Seven thin leads, 3.1 mm across together, must pass through the middle of a camera gimbal's roll motor and twist there by 270 degrees each way. The shaft round them carries the motor's rotor cup. From the cup's back face, the cup's bore of 5.97 mm runs from -1.2 to 2.0 mm; a 0.4 mm shim follows, then 6 x 10 x 2.5 mm bearings at 2.4 to 4.9 and 8.4 to 10.9. The motor's case ends at 12.0, and nothing may stand out beyond it. About 166 g hangs on the cup, with its centre some 35 mm ahead. The motor turns at 100 degrees a second. 300,000 a year.

The leads need a smooth hole wider than their 3.1 mm. I take 3.8 mm, which leaves a 1.1 mm wall in the 6 mm shaft that the bearings call for.

The hanging mass bends the shaft at the first bearing by 1.63 N x 39 mm = 63 N mm, only about 3.5 MPa. In bending, stiffness and strength are no issue. The press fit asks more: 6 mm in a bore of 5.97 mm would put over 900 MPa round the shaft's own bore if the steel stayed elastic, so the thin wall yields at the tip. That does no harm: the hole closes by less than 0.05 mm, and even soft steel that yields at 240 MPa still presses on the cup with some 110 MPa, which at a friction of 0.1 takes about 600 N to slip. So the material can be chosen for cutting: stainless 303 turns freely and doesn't rust.

A 7.2 mm head, 0.8 mm thick, bears on the outer bearing's inner ring. With the tip pressed 3.2 mm deep into the cup, head and cup hold the bearings and the shim between them, and no nut or clip is needed. The head ends at 11.7 mm, 0.3 mm inside the case.

It is a round piece 12.9 mm long, turned complete from bar, with a 0.2 mm chamfer at the tip to start the press fit. Sharp mouths on the 3.8 mm hole would chafe the leads as they twist, so each mouth has a smooth radius of 0.3 mm. The wall has room for it: at the tip, 0.6 mm of flat is left between radius and chamfer.

The part in build123d (millimetres):

```python
"""Roll shaft."""

from build123d import *

LARGE = dict(cup=30, cup_bore=28, floor=2, rim=8.2, spigot=9, stator=24, stack=3.6, gap=2.4, tower=12.6, plate=9.4, back=12, skirt=3,
             case=34.6, shaft=6, hollow=3.8, bearing=10, width=2.5, screw=2, cup_pcr=9, case_pcr=10.5, collar=0, float=0)
SPIGOT_L = 1.2
MOUTH_R = 0.3  # of the hole's two mouths, where the leads twist


def profile(*points):
    """A sketch of (r, z) points to revolve about Z."""
    return Face(Wire.make_polygon([(r, 0, z) for r, z in points]))


def bearing_levels(size):
    return size["gap"], size["back"] - 1.1 - size["width"]


size = LARGE

r, hole, head = size["shaft"] / 2, size["hollow"] / 2, bearing_levels(size)[1] + size["width"] + size["float"]
with BuildPart() as shaft:
    revolve(profile((hole, -SPIGOT_L), (r - 0.2, -SPIGOT_L), (r, -SPIGOT_L + 0.2), (r, head), (r + 0.6, head), (r + 0.6, head + 0.8), (hole, head + 0.8)), Axis.Z)
    fillet(shaft.edges().filter_by(GeomType.CIRCLE).sort_by(SortBy.RADIUS)[:2], MOUTH_R)

result = shaft.part
```
